- Trails behind a tracked beach robot and levels the sand, the prints of its tracks included. The tracks' outer edges are 1,130 mm apart.
- Datum: hinge axis (y = 0, rearward), sand level (z = 0), robot's middle (x).
- Above: two steel arms, 5 mm thick, at x = ±295 to 300. Their straight lower edges run from y = 370, z = 37 to y = 615, z = 76, a slope of 9°.
- Below: a steel comb, 1,105 mm wide, held by seven M5 screws 170 mm apart in a row at y = 527.
- It rests by its weight and must ride over heaps without digging in.
- The trailer allows 1.4 m of width.
- Salt, sand, occasional stones. 40 a year.

A flat sheet would dig in at the front and leave ridges at its edges, so all four free ends are rolled. The nose turns up to ride over heaps. The rear lip, 94 mm long, turns down at 55° and ends about 2 mm over the sand, where it does the levelling. The wing tips droop to between 29 and 43 mm over the sand, so they hold down only a ridge higher than that; a lower one can stay at the ends of the rear lip.

With the tips the wing is 1,225 mm wide, and reaches almost 50 mm beyond the tracks on each side. The rear lip, which does the levelling, is only 1,140 mm wide: on a straight run it covers both tracks with 5 mm to spare on each side. In a turn it misses the need: it trails 1.3 m behind the middle of the tracks and swings outward, so part of the inner track's print stays, about 90 mm of its 180 at a radius of 10 m. Even a lip as wide as the trailer allows wouldn't cover a tight turn, so the robot must afterwards make a straight run over the place where it turned. The front part is a narrower tongue.

The material is S235, only 1 mm thick, since the lips and the two welded arms stiffen it. The lips are rolled to 30 mm radius over simple tools, and sand slides round them. Seven 5.5 mm holes take the comb. White paint covers it, but the rear edge will wear bare.

The model, in OpenSCAD:

```openscad
/* Smoother plate. An arched apron, drawn along its slope: a tongue with a raised nose, and a wide wing whose back and tips are rolled down toward the sand.
The origin lies on the upper face at the nose's bend, taken as a sharp corner: 350 behind the hinge axis and 34 over the sand. From there y runs rearward, up the slope of 9 degrees. */

$fn = 96;
eps = 0.01;

CLEAR_5 = 5.5;  // clearance hole
RELIEF = 1;
SMOOTHER_SLOPE = 9;
SMOOTHER_RUNS = [160, 290];
SMOOTHER_HALF = [440, 465, 570];
SMOOTHER_T = 1;
SMOOTHER_BEND = 30;
SMOOTHER_LIPS = [[30, 155], [94, -55], [54, -38]];  // length and angle of the nose's, the rear and the wing tips' lips
RAKE_SCREW_RUN = 19;
RAKE_SCREW_X = [for (k = [-3:3]) 170 * k];

wing = SMOOTHER_RUNS[0];
crest = SMOOTHER_RUNS[1];
narrow = SMOOTHER_HALF[0];
root = SMOOTHER_HALF[1];
wide = SMOOTHER_HALF[2];
nose = SMOOTHER_LIPS[0][0];
back = SMOOTHER_LIPS[1][0];
tip = SMOOTHER_LIPS[2][0];
tip_inset = 20;  // the tips' mitre in front, and their distance from the crest

// how far each lip turns out of the plate
nose_turn = 180 - SMOOTHER_LIPS[0][1] + SMOOTHER_SLOPE;
back_turn = SMOOTHER_SLOPE - SMOOTHER_LIPS[1][1];
tip_turn = -SMOOTHER_LIPS[2][1];

// from each sharp corner to the start of its bend
outer = SMOOTHER_BEND + SMOOTHER_T;
nose_setback = SMOOTHER_BEND * tan(nose_turn / 2);
back_setback = outer * tan(back_turn / 2);
tip_setback = outer * tan(tip_turn / 2);

half = [
    [narrow + (root - narrow) * nose_setback / wing, nose_setback],
    [root, wing],
    [wide - tip_setback, wing],
    [wide - tip_setback, crest - back_setback]
];
tip_start = wing + tip_inset * tip_setback / tip;

function arc_point(r, angle, run = 0) =
    [r * sin(angle) + run * cos(angle), r * cos(angle) - run * sin(angle) - outer];

module sheet(points) {
    translate([0, 0, -SMOOTHER_T])
        linear_extrude(SMOOTHER_T)
            polygon(points);
}

// A lip rolled down from x = 0: its bend runs from y = low to high,
// and its flat is drawn from the bend's end.
module lip(turn, low, high, flat) {
    steps = 32;
    translate([0, high, 0])
        rotate([90, 0, 0])
            linear_extrude(high - low)
                polygon(concat(
                    [arc_point(outer, 0, -eps)],
                    [for (i = [0:steps]) arc_point(outer, turn * i / steps)],
                    [arc_point(outer, turn, eps), arc_point(SMOOTHER_BEND, turn, eps)],
                    [for (i = [steps:-1:0]) arc_point(SMOOTHER_BEND, turn * i / steps)],
                    [arc_point(SMOOTHER_BEND, 0, -eps)]
                ));
    translate([0, 0, -outer])
        rotate([0, turn, 0])
            translate([0, 0, outer])
                sheet(flat);
}

module straight_lip(turn, bend_half, flat_half, length) {
    lip(turn, -bend_half, bend_half,
        [[0, -flat_half], [length, -flat_half], [length, flat_half], [0, flat_half]]);
}

module wing_tip() {
    length = tip - tip_setback;
    translate([wide - tip_setback, 0, 0])
        lip(tip_turn, tip_start, crest - tip_inset - RELIEF, [
            [0, tip_start],
            [length, wing + tip_inset],
            [length, crest - tip_inset],
            [0, crest - tip_inset]
        ]);
}

difference() {
    union() {
        sheet(concat(half, [for (i = [3:-1:0]) [-half[i][0], half[i][1]]]));

        // raised nose
        translate([0, nose_setback, -SMOOTHER_T])
            mirror([0, 0, 1])
                rotate([0, 0, -90])
                    straight_lip(nose_turn, narrow, narrow, nose - nose_setback);

        // rear lip
        translate([0, crest - back_setback, 0])
            rotate([0, 0, 90])
                straight_lip(back_turn, wide - tip_setback - RELIEF, wide, back - back_setback);

        wing_tip();
        mirror([1, 0, 0]) wing_tip();
    }

    for (x = RAKE_SCREW_X)
        translate([x, wing + RAKE_SCREW_RUN, -SMOOTHER_T - 1])
            cylinder(d = CLEAR_5, h = SMOOTHER_T + 1.5);
}
```
